Made sixty thousand times a year, this front shell of a polisher's battery must slide down into the tool's dock, cover the live parts and guide the latch. Taking x across, y up and z forward from the middle cell's centre, it meets a 76 × 116 mm back shell with 12 mm corners, at z = 7 above y = 4 and z = −4.5 below y = −11, with 3 mm screws at x = ±26, y = ±51.2 reaching z = 15.5. The dock's face is at z = 34.9; its lips stand 43.6 mm apart behind a slot 51.7 mm wide that starts at z = 30.7, they end in a stop at y = 12.5, and three 0.8 mm blades at x = 0 and ±10, y = −36 to −24, reach back to z = 25.9. Inside are a circuit board with its top at z = 16.6, three 5.6 mm wide sockets on it up to z = 31.6 with their backs at y = −11.7, and a 30 mm wide latch from y = 22 to 56.6 with a 20 mm hook; a backward tug of 100 N is possible.

The shell stays low, at z = 21.5, and only a deck rises to 34.5 to fill the dock. Rails 51.4 mm wide and 3.5 mm thick overhang the deck's 43 mm neck and hook over the lips; deck and rails taper at the foot to find the slot. The deck widens above y = 12.5 and lands on the stop. If the whole 100 N hung on 10 mm of one rail, the 2.2 mm wall beside it would see up to 46 MPa, which PC-ABS V0 just bears. That grade also suits a cover over live metal.

Three slots, 2 mm wide and open at the foot, let the blades in but no finger. Behind each, a walled pocket locates and backs its socket.

The latch runs in a guide with 0.15 mm a side, so it hardly tilts. Four ribs hold the board down, and four posts take the screws. The mould pulls straight forward, with two slides for the grooves under the rails.

The part in FreeCAD (millimetres):

```python
"""Pack cover."""

import math

import FreeCAD as App
import Part
from FreeCAD import Vector

DRAFT, RIB_DRAFT = 1, 0.5
WALL = 2.5
RIB = 1.4
GUIDE_PLAY = 0.15
BOARD = 1.6
LIP_W = 1.1
LIP_H = 1.5
PACK_W, PACK_L, PACK_R, PACK_WALL = 76, 116, 12, 2.2
BACK, SHOULDER, DECK = -12.5, 21.5, 34.5
SEAM_TOP, SEAM_FOOT = 7, -4.5
PACK_SEAM = [(90, SEAM_TOP), (4, SEAM_TOP), (-11, SEAM_FOOT), (-90, SEAM_FOOT)]
PANEL_W, PANEL_Y, SLOPE = 46, 59.3, [(39, DECK), (59.3, 24)]
STOP_Y, RAIL_Y, RAIL_W, RAIL_T, NECK_W = 12.5, -50, 51.4, 3.5, 43
RAMP_L, RAMP_W, RAMP_H = 4, 2.5, 1.5  # lead-ins on the rails and the neck
GAUGE_W = 32
LATCH_W = 30
LATCH_Y = 22
BUTTON_Y = 43
HOOK_W = 20
HOOK_Y = 32
CELL_PITCH = 19
PROTECTION_Z = 15
PACK_SCREWS = [(x, y) for x in (26, -26) for y in (51.2, -51.2)]
PACK_BOSS = 6.2
BLADES = {"plus": -10, "sense": 0, "minus": 10}
BLADE_Y = -30
SOCKET_T = 0.6
SOCKET_W = 5
SOCKET_Y = -12
POCKET_Z = 25


def drafted(points, start, end, angle=DRAFT, inset=0, radius=0):
    """An outline extruded from start to end along Z. Its sides lean in by angle, or out if that is negative."""
    lean = abs(end - start) * math.tan(math.radians(angle))
    foot = polygon(points, inset, radius).translated(Vector(0, 0, start))
    head = polygon(points, inset, radius, lean).translated(Vector(0, 0, end))
    return Part.makeLoft([foot, head], True, True)


def polygon(points, inset=0, radius=0, lean=0):
    """A counterclockwise outline, inset and then rounded. Lean moves its sides further in, about the same centres."""
    corners = [Vector(x, y, 0) for x, y in points]
    bends = []
    for before, corner, after in zip(corners[-1:] + corners, corners, corners[1:] + corners[:1]):
        a = (corner - before).normalize()
        b = (after - corner).normalize()
        k = 1 + a.dot(b)
        inward = Vector(-(a.y + b.y) / k, (a.x + b.x) / k, 0)
        if radius > 0:
            turn = 1 if a.cross(b).z > 0 else -1
            centre = corner + inward * (inset + turn * radius)
            reach = turn * radius - lean
            normals = [Vector(-a.y, a.x, 0), Vector(inward).normalize(), Vector(-b.y, b.x, 0)]
            bends.append([centre - normal * reach for normal in normals])
        else:
            bends.append([corner + inward * (inset + lean)])
    edges = []
    for bend, following in zip(bends, bends[1:] + bends[:1]):
        if len(bend) == 3:
            edges.append(Part.Arc(*bend).toShape())
        edges.append(Part.LineSegment(bend[-1], following[0]).toShape())
    return Part.Wire(edges)


def band(width, y0, y1):
    return [(-width / 2, y0), (width / 2, y0), (width / 2, y1), (-width / 2, y1)]


def oblong(width, length):
    return band(width, -length / 2, length / 2)


def drafted_disc(d, start, end, angle):
    lean = (end - start) * math.tan(math.radians(angle))
    return Part.makeCone(d / 2, d / 2 - lean, end - start, Vector(0, 0, start))


def about_y(points):
    return points + [(-x, y) for x, y in reversed(points) if x]


def slab(y, z, fall, run, start, end):
    """A wide slab from start to end along the normal of a plane through (y, z) that falls towards +Y."""
    box = Part.makeBox(200, 200, end - start, Vector(-100, -100, start))
    tilt = math.degrees(math.atan2(fall, run))
    return box.rotated(Vector(0, 0, 0), Vector(1, 0, 0), -tilt).translated(Vector(0, y, z))


def edges_at(shape, z):
    return [edge for edge in shape.Edges if all(abs(v.Z - z) < 1e-5 for v in edge.Vertexes)]


def pack_shell(start, end, panel_end, inset=0):
    shell = drafted(oblong(PACK_W, PACK_L), start, end, RIB_DRAFT, inset, PACK_R - inset)
    shell = shell.makeFillet(2.8 - inset, edges_at(shell, end))
    panel = drafted(band(PANEL_W, 40, PANEL_Y), start, panel_end, RIB_DRAFT, inset, 1.2)
    return shell.fuse(panel).removeSplitter()


def base_side(rise=0):
    """All that lies behind the pack's stepped seam."""
    points = [(y, z + rise) for y, z in PACK_SEAM] + [(-90, -50), (90, -50)]
    outline = Part.makePolygon([Vector(-70, y, z) for y, z in points + points[:1]])
    return Part.Face(outline).extrude(Vector(140, 0, 0))


def pack_lip(play=0):
    return pack_shell(SEAM_TOP + 2, BACK + 5, 0, WALL - LIP_W - play).common(base_side(LIP_H + play))


def cover_body(inset=0):
    """The shell with its raised deck, wings and latch tower."""
    deck = [(NECK_W / 2 - RAMP_W, RAIL_Y), (NECK_W / 2, RAIL_Y + RAMP_L), (NECK_W / 2, STOP_Y),
            (35, STOP_Y + 0.2), (35, 31.5), (PANEL_W / 2 - 0.6, 38), (PANEL_W / 2 - 0.6, PANEL_Y - 0.3)]
    body = drafted(about_y(deck), SHOULDER - 3, DECK - inset, RIB_DRAFT, inset, 1)
    roof = polygon(about_y([(40, 0), (40, 24.5), (22, DECK + 2.5)]), inset)
    roof = roof.rotated(Vector(0, 0, 0), Vector(1, 0, 0), 90).translated(Vector(0, -70, 0))
    body = body.common(Part.Face(roof).extrude(Vector(0, 140, 0)))
    (y0, z0), (y1, z1) = SLOPE
    body = body.cut(slab(y0, z0, z0 - z1, y1 - y0, -inset, 50 - inset))
    if not inset:
        tops = [face for face in body.Faces
                if abs(face.normalAt(0, 0).z) > 0.5 and face.CenterOfMass.z > SHOULDER]
        rims = [edge for face in tops for edge in face.Edges]
        body = body.makeFillet(0.7, [edge for edge in body.Edges if any(edge.isSame(rim) for rim in rims)])
    return body.fuse(pack_shell(SEAM_FOOT - 0.5, SHOULDER - inset, SHOULDER - inset, inset)).removeSplitter()


def cover_form():
    nose = RAIL_Y + RAMP_L + 0.5
    rails = drafted(
        about_y([(RAIL_W / 2 - RAMP_W, nose), (RAIL_W / 2, nose + RAMP_L), (RAIL_W / 2, STOP_Y + 2)]),
        DECK - RAIL_T, DECK, radius=1,
    ).cut(slab(nose + RAMP_L, DECK - RAIL_T, RAMP_H, RAMP_L, -50, 0))
    opening = drafted(band(LATCH_W + 0.6, BUTTON_Y, 65), 18, DECK + 1, -RIB_DRAFT)
    opening = opening.makeFillet(
        1.5, [edge for edge in edges_at(opening, 18) if abs(edge.tangentAt(edge.FirstParameter).y) > 0.9]
    )
    form = cover_body().multiFuse([
        rails,
        drafted(band(GAUGE_W, PANEL_Y - 1, PANEL_Y + 0.3), SEAM_TOP, 10.5, RIB_DRAFT),  # gauge panel
        drafted(oblong(PACK_W + 0.6, 90), BACK, 16.5, RIB_DRAFT),  # side panels
    ]).removeSplitter().cut(opening)
    slot = drafted(band(2, RAIL_Y - 1, BLADE_Y + 7), 25.4, DECK + 1, -DRAFT)
    for x in BLADES.values():
        form = form.cut(slot.translated(Vector(x, 0, 0)))
    return form.cut(base_side())


room = cover_body(PACK_WALL)
latch_guide = drafted(
    band(LATCH_W, LATCH_Y, BUTTON_Y - 3.5), SHOULDER - 2, DECK, -RIB_DRAFT, -GUIDE_PLAY - RIB
).cut(drafted(band(LATCH_W, LATCH_Y, BUTTON_Y), SHOULDER - 3, DECK, RIB_DRAFT, -GUIDE_PLAY))
room = room.cut(latch_guide)
# a pocket locates, backs and screens each socket
socket = band(SOCKET_W, RAIL_Y, SOCKET_Y)
pocket = drafted(socket, DECK, POCKET_Z, -DRAFT, -SOCKET_T / 2 - 0.1)
pocket_wall = drafted(socket, POCKET_Z, DECK, -RIB_DRAFT, -SOCKET_T / 2 - 0.1 - RIB).cut(pocket)
for x in BLADES.values():
    room = room.cut(pocket_wall.translated(Vector(x, 0, 0)))
# flush with the guide: no edge for the hook to hang on
room = room.fuse(
    drafted(band(HOOK_W + 1, LATCH_Y, HOOK_Y + GUIDE_PLAY), SHOULDER - 3, DECK + 1, RIB_DRAFT, -GUIDE_PLAY)
).removeSplitter()
# ribs that hold the board down
rib = drafted(oblong(7, RIB), PROTECTION_Z + BOARD, DECK, -RIB_DRAFT)
for x in (-(PACK_W - 8) / 2, (PACK_W - 8) / 2):
    for y in (-CELL_PITCH, CELL_PITCH):
        room = room.cut(rib.translated(Vector(x, y, 0)))

part = cover_form().cut(room).cut(pack_lip(0.15))
boss = drafted_disc(PACK_BOSS, SEAM_TOP, SHOULDER - 1, -RIB_DRAFT)
bore = drafted_disc(2.5, SEAM_TOP, SHOULDER - PACK_WALL, RIB_DRAFT)
for x, y in PACK_SCREWS:
    part = part.fuse(boss.translated(Vector(x, y, 0))).cut(bore.translated(Vector(x, y, 0)))

result = part.removeSplitter()
Part.show(result)
```
